A plate is needed to tie together the two ribs of a pallet shuttle's chassis and carry a travel reducer. Two are used, facing each other, and the reducer's screws can only be driven from beyond the second one. With y from the shuttle's centreline and heights from the rail top (mm), the ribs' inner faces are at y = ±242, with slots from height 55 to 85. The reducer's axis is at y = −187.3, height 65; it has a 68 spigot 8 long and four M6 screws on an 80 circle, and its chain pulls with up to 3.3 kN, 34.4 from the mounting face. Another plate, 9.5 thick, plugs in from y = 140, with a tab from height 55 to 85. The floor is at 18 and the deck's underside at 147.3, where an M4 screw at y = 0 holds the deck, and cables cross between 129 and the deck. A cable tray (M4, y = −132 and 76) and a battery strap (M5, y = 111) are screwed on at height 129. Yearly need: 400.

The reducer's chain tips the plate with 3.3 kN x 34.4 = 114 N m, and its spigot is 8 long. Plate of 9.53 takes the whole spigot and still leaves it short of the far face. S355 welds to the ribs without special care.

The top edge lies at 129, so the cables pass over it. Only a post 40 wide rises in the middle to hold up the deck, with an M4 thread in its top. Tabs 6 long locate the plate in the ribs' slots.

Both members get the same reducer bore of 68.3 and the same four 6.6 holes. On the second member these holes pass the driver, so one part serves both places. Below the bore 12.8 of plate remains. The part is laser-cut flat; the edge threads are drilled and tapped in a jig.

The model, in FreeCAD:

```python
"""Cross member. One carries the aisle reducer, whose screws are driven through the same holes of the other.

Drawn flat: x here is the shuttle's y, and y here is the height above the rail."""

import math
import FreeCAD as App
import Part
from FreeCAD import Vector

DECK_T = 2.66
PLATE = 9.53
PITCH = {3: 0.5, 4: 0.7, 5: 0.8, 6: 1, 8: 1.25, 10: 1.5, 12: 1, 22: 1}  # ISO metric; fine threads on sensors and switches
CLEAR = {3: 3.4, 4: 4.5, 5: 5.5, 6: 6.6, 8: 9, 10: 11}  # ISO 273 clearance holes
HEIGHT = 150
LINK = 12.7
TEETH = 15
SMALL_TEETH = 13
LINKS = {"Left chain": 56, "Right chain": 64, "Pair chain": 38, "Cross chain": 108, "Lane motor chain": 26, "Aisle motor chain": 32}
FAR_TEETH = {**dict.fromkeys(LINKS, TEETH), "Lane motor chain": SMALL_TEETH}
SPAN = {name: LINK / 4 * (free + math.sqrt(free**2 - 2 * ((TEETH - far) / math.pi) ** 2))  # between the sprockets
        for name, far in FAR_TEETH.items() for free in [LINKS[name] - (TEETH + far) / 2]}
AXLE_Z = 65
AISLE_Y = SPAN["Cross chain"] / 2
AISLE_MOTOR_Y = SPAN["Aisle motor chain"] - AISLE_Y
FRAME_Z = 18  # lower edge of all plates
RIB_Y = 242
MOTOR_Y = 140
DECK_Z = HEIGHT - DECK_T
DECK_POST = 40
DUCT_Z = 129
CUT_PLAY = 0.3
TAB_Z = (55, 85)
TAB_L = 6
REDUCER_PCD = 80
REDUCER_PILOT = (68, 8)
BATTERY_AT = (262, 111)
BRIDGE_SCREWS = (-132, 76)


def square(pcd):
    """Four places on a bolt circle, on the diagonals."""
    return [(sx * pcd / math.sqrt(8), sy * pcd / math.sqrt(8)) for sx in (-1, 1) for sy in (-1, 1)]


def slab(x0, x1, y0, y1):
    """A block between its edges, as thick as the plate."""
    return Part.makeBox(x1 - x0, y1 - y0, PLATE, Vector(x0, y0, 0))


def bores(points, diameter, at=(0, 0)):
    """Round holes through the plate."""
    return [Part.makeCylinder(diameter / 2, PLATE, Vector(at[0] + x, at[1] + y, 0)) for x, y in points]


def blind_thread(points, way, size, depth):
    """Tapped holes whose mouths face `way`; the drill goes three pitches deeper."""
    holes = []
    for point in points:
        thread = Part.makeCylinder(size / 2, depth, Vector(*point), -Vector(*way))
        drill = Part.makeCylinder((size - PITCH[size]) / 2, depth + 3 * PITCH[size], Vector(*point), -Vector(*way))
        holes.append(thread.fuse(drill))
    return holes


def tab_slot(x0, x1, heights=TAB_Z):
    """Takes the tab of a plate that stands between x0 and x1."""
    play = CUT_PLAY / 2
    return slab(x0 - play, x1 + play, heights[0] - play, heights[1] + play)


member = slab(-RIB_Y, RIB_Y, FRAME_Z, DUCT_Z)  # the looms pass over it
member = member.multiFuse([
    slab(-RIB_Y - TAB_L, RIB_Y + TAB_L, *TAB_Z),
    slab(-DECK_POST / 2, DECK_POST / 2, DUCT_Z, DECK_Z),
]).removeSplitter()
member = member.cut(tab_slot(MOTOR_Y, MOTOR_Y + PLATE))
member = member.cut(bores([(AISLE_MOTOR_Y, AXLE_Z)], REDUCER_PILOT[0] + CUT_PLAY))
member = member.cut(bores(square(REDUCER_PCD), CLEAR[6], (AISLE_MOTOR_Y, AXLE_Z)))
member = member.cut(blind_thread([(0, DECK_Z, PLATE / 2)] + [(y, DUCT_Z, PLATE / 2) for y in BRIDGE_SCREWS], (0, 1, 0), 4, 10))
member = member.cut(blind_thread([(BATTERY_AT[1], DUCT_Z, PLATE / 2)], (0, 1, 0), 5, 11))

result = member
Part.show(result)
```
